Design the right half of a robot column's cover. Datum: column axis, x right, y back, z from the bench.

It stands on the base plate at z 10.5, over M4 screws at (43, -31) and (30, 87), which turn into glued-in inserts, 5 mm across and 8 mm long. The left half meets it at x = 0 with a 1.5 mm tongue, 2.5 mm long, and screw bosses at y -35 (z 101, 270, 417) and y 86 (z 150, 270, 375, 470). Inside stands a spine, 45 mm wide, y 38 to 53, up to z 479. The head's drive reaches y -95 and z 518; its 30 mm twister turns at (0, -80).

A servo, y -19 to 15, comes out sideways with its lead behind it and sweeps z 152 to 422. Its cover runs 1.5 mm outside a vertical plane through (38, -25), facing 13° forward of right. Two curtain rollers mount inside, seated 3 mm inside that plane, each on two 2.9 mm tapping screws 12 and 44 mm back along it from (38, -25), one roller's at z 74.5 and the other's at z 473.5. The folded arm, a 60 mm tube, points forward and 20° left from (68, -2).

Ethanol wiping; tooling under 15,000 euros for the whole robot; 150 a year.

At 535 mm tall, an injection mould for this shell would take too much of the tooling money. It is vacuum-cast in polyurethane in a silicone mould, with 3 mm main walls, and painted.

The side is cut flat along the servo cover's plane, so the 1.5 mm gap stays the same over the whole lift. The slot is 45 x 292 mm: it clears the servo at both ends of its travel and leaves space behind it for the lead. Bosses inside take the curtain rollers that close it.

Beside the front rib the shell is hollowed back to y -25. Without that, its front corner would stand in the folded arm's way.

At the seam a 1.5 mm lip covers the left half's tongue. The seam screws' heads sink into counterbored bosses on this side. A 3 mm rib at z 471 fits round the spine with 0.3 mm play and steadies the overhanging head. The twister's opening is 32.5 mm across, 1.25 mm clear all round.

The part in CadQuery (millimetres):

```python
"""Column shell right."""

import math
import cadquery as cq

BOTH = (1, -1)
GLUE, PLAY = 0.1, 0.3
PLATE_T = 10
MAT_T = 1.5
MAT_RECESS = 1
SOLE = MAT_T - MAT_RECESS
DECK = SOLE + PLATE_T
SHELL_SCREWS = [(43, -31), (30, 87)]
WALL = 3
COLUMN = [(DECK, 73, 30, 63, 46, 105), (80, 62, 26, 63, 40, 103), (108, 48, 18, 62, 33, 101), (118, 45, 16, 62, 31, 100), (200, 45, 16, 61, 31, 97),
          (425, 45, 16, 58, 31, 96), (441, 45, 16, 58, 31, 96), (447, 55, 20, 58, 33, 96), (462, 94, 18, 58, 35, 96), (474, 105, 15, 58, 36, 96),
          (500, 109, 9, 58, 36, 95), (518, 109, 11, 57, 36, 94), (544, 108, 13, 53, 35, 84), (546, 78, 7, 31, 23, 48)]
SCOOP_Z, SCOOP_X, SCOOP_Y = (134, 443), 18, -25
TURN = math.radians(13)
FLANK = cq.Plane(origin=(38, -25, 0), xDir=(math.sin(TURN), math.cos(TURN), 0), normal=(math.cos(TURN), -math.sin(TURN), 0))
SLOT_U = (4, 49)
SLOT_Z = (143, 435)
CURTAIN_U = 28
ROLLER_Z = (448, 100)
ROLLER_HOLES = [(CURTAIN_U + s * 16, z + way * 25.5) for z, way in zip(ROLLER_Z, BOTH) for s in BOTH]
SEAM_SCREWS = [(-35, z) for z in (101, 270, 417)] + [(86, z) for z in (150, 270, 375, 470)]
LAP, LAP_TOP = 2.5, 530  # the shells' overlap
FORK_Z = (471, 474)
SPINE_W = 45
SPINE_FRONT = 38
SPINE_BACK = 53
TWISTER_Y = -80
TWISTER_D = 30
GROOVE_Z = 450.5
HUB_TOP = 482


def block(xs, ys, zs):
    centre = tuple(sum(ends) / 2 for ends in (xs, ys, zs))
    return cq.Workplane("XY", origin=centre).box(*(abs(b - a) for a, b in (xs, ys, zs)))


def rods(plane, points, d, length):
    return plane.pushPoints(points).circle(d / 2).extrude(length)


def smooth_edge(p):
    """The clamped, uniform cubic B-spline with the poles p, drawn through its knots."""
    knots = [p[0], (p[1] * 3 + p[2] * 7 + p[3] * 2) / 12,
             *((a + b * 4 + c) / 6 for a, b, c in zip(p[2:], p[3:], p[4:-2])),
             (p[-2] * 3 + p[-3] * 7 + p[-4] * 2) / 12, p[-1]]
    return cq.Edge.makeSpline(knots, tangents=[(p[1] - p[0]) * 3, (p[-1] - p[-2]) * 3],
                              parameters=[float(i) for i in range(len(knots))], scale=False)


def flowing(rows, section, step, wall=0):
    """Half of a sculpted body, lofted through rows whose corners are eased; with wall, the room inside."""
    for _ in range(6):
        rows = [rows[0], *(tuple(a + (b - a) * t for a, b in zip(p, q)) for p, q in zip(rows, rows[1:]) for t in (0.25, 0.75)), rows[-1]]
    if wall:
        rows = [(z, *map(min, zip(*([v - math.sqrt(wall**2 - (r[0] - z)**2) for v in r[1:]] for r in rows if abs(r[0] - z) < wall))))
                for z, *_ in rows if rows[0][0] + wall <= z <= rows[-1][0] - wall]
    run = [0]
    for p, q in zip(rows, rows[1:]):
        run.append(run[-1] + math.dist(p, q))
    count, wires = round(run[-1] / step), []
    for k in range(count + 1):
        s = run[-1] * k / count
        i = min(sum(r <= s for r in run), len(run) - 1)
        t = (s - run[i - 1]) / (run[i] - run[i - 1])
        poles = [cq.Vector(*p) for p in section(*(a + (b - a) * t for a, b in zip(rows[i - 1], rows[i])))]
        wires.append(cq.Wire.assembleEdges([smooth_edge(poles), cq.Edge.makeLine(poles[-1], poles[0])]))
    return cq.Solid.makeLoft(wires)


def column_body(wall):
    def section(z, front, nose, side, corner, back):
        flank = [(nose + (side - nose) * t, -front + (front - corner) * t) for t in (0, 0.4, 0.8, 1)]
        return [(x, y, z) for x, y in [(0, -front), *flank, (side, 16 - corner), (side - 2, 32), (side - 19, back - 14), (17, back), (0, back)]]
    return cq.Workplane(obj=flowing([(DECK - 2 * wall, *COLUMN[0][1:]), *COLUMN[1:]], section, 7, wall))


def scooped_column(wall):
    """The right half, less the long hollow beside the front rib."""
    hollow = (
        cq.Workplane("XZ", origin=(SCOOP_X + 50, SCOOP_Y + wall, sum(SCOOP_Z) / 2 - 2))
        .rect(100 + 2 * wall, SCOOP_Z[1] - SCOOP_Z[0] - 4 + 2 * wall)
        .extrude(22)
        .edges("|Y").fillet(24 + wall)
        .faces(">Y").edges().fillet(9 + wall)
    )
    column = column_body(wall).cut(hollow)
    if not wall:
        def on_rim(edge):
            middle = edge.positionAt(0.5)
            return middle.x > 1 and middle.y < SCOOP_Y - 2 and 120 < middle.z < 445
        column = column.edges("%BSPLINE").filter(on_rim).fillet(3.5)
    return column


def flank_relief(grow):
    """The flat along which the shoulder travels."""
    return (
        cq.Workplane(FLANK).workplane(offset=-grow)
        .center(45, sum(SCOOP_Z) / 2)
        .rect(130, SCOOP_Z[1] - SCOOP_Z[0] + 2 * grow)
        .extrude(40)
        .faces(cq.selectors.DirectionMinMaxSelector(FLANK.zDir, False))
        .edges("not |Z").fillet(6 + grow)
    )


def seam_lap(outer, inner, reach):
    """A band along the seam, between two depths under the skin."""
    def slab(wall, depth):
        face = column_body(wall).faces("<X").val().moved(cq.Location((-depth, 0, 0)))
        return cq.Workplane(obj=cq.Solid.extrudeLinear(face, cq.Vector(2 * depth, 0, 0)))
    band = slab(outer, reach).cut(slab(inner, reach + 1))
    return band.intersect(block((-10, 10), (-200, 200), (0, LAP_TOP + reach)))


def column_mounts(skin):
    """Two feet on the base plate, and a fork round the spine."""
    mounts = block((SPINE_W / 2 - 3, 70), (SPINE_FRONT - 5, SPINE_BACK + 5), FORK_Z)
    mounts = mounts.cut(block((0, SPINE_W / 2 + PLAY), (SPINE_FRONT - PLAY, SPINE_BACK + PLAY), FORK_Z))
    for x, y in SHELL_SCREWS:
        mounts = mounts.union(block((x - 6, 70), (y - 6, y + 6), (DECK, DECK + 12)))
    return mounts.intersect(skin)


def body(wall):
    return scooped_column(wall).cut(flank_relief(wall))


skin = body(1)
shell = body(0).cut(body(WALL))
slot = (
    cq.Workplane(FLANK).workplane(offset=-WALL - 1)
    .center(sum(SLOT_U) / 2, sum(SLOT_Z) / 2)
    .rect(SLOT_U[1] - SLOT_U[0], SLOT_Z[1] - SLOT_Z[0])
    .extrude(WALL + 2)
)
shell = shell.cut(slot).cut(seam_lap(1.5, 4, LAP + PLAY))

deck = cq.Workplane("XY", origin=(0, 0, DECK))
shell = shell.union(column_mounts(skin)).cut(rods(deck, SHELL_SCREWS, 5 + GLUE, 9))

inside = cq.Workplane(FLANK).workplane(offset=-WALL)
shell = shell.union(rods(inside, ROLLER_HOLES, 7, 30).intersect(skin))
shell = shell.cut(rods(inside, ROLLER_HOLES, 2.3, 6))

# Bosses from the seam out to the skin, counterbored
seam = cq.Workplane("YZ")
shell = shell.union(rods(seam, SEAM_SCREWS, 9, 70).intersect(skin))
shell = shell.cut(rods(seam, SEAM_SCREWS, 3.2, 10.5))
shell = shell.cut(rods(cq.Workplane("YZ", origin=(4, 0, 0)), SEAM_SCREWS, 6.2, 70))

# Twister opening
mouth = cq.Workplane("XY", origin=(0, TWISTER_Y, GROOVE_Z - 4))
notches = [(16 * math.cos(math.radians(a)), 16 * math.sin(math.radians(a))) for a in (-30, 30)]
shell = shell.cut(rods(mouth, [(0, 0)], TWISTER_D + 2.5, HUB_TOP - (GROOVE_Z - 4) + 1))
shell = shell.cut(rods(mouth, notches, 4, 24))

result = shell
```
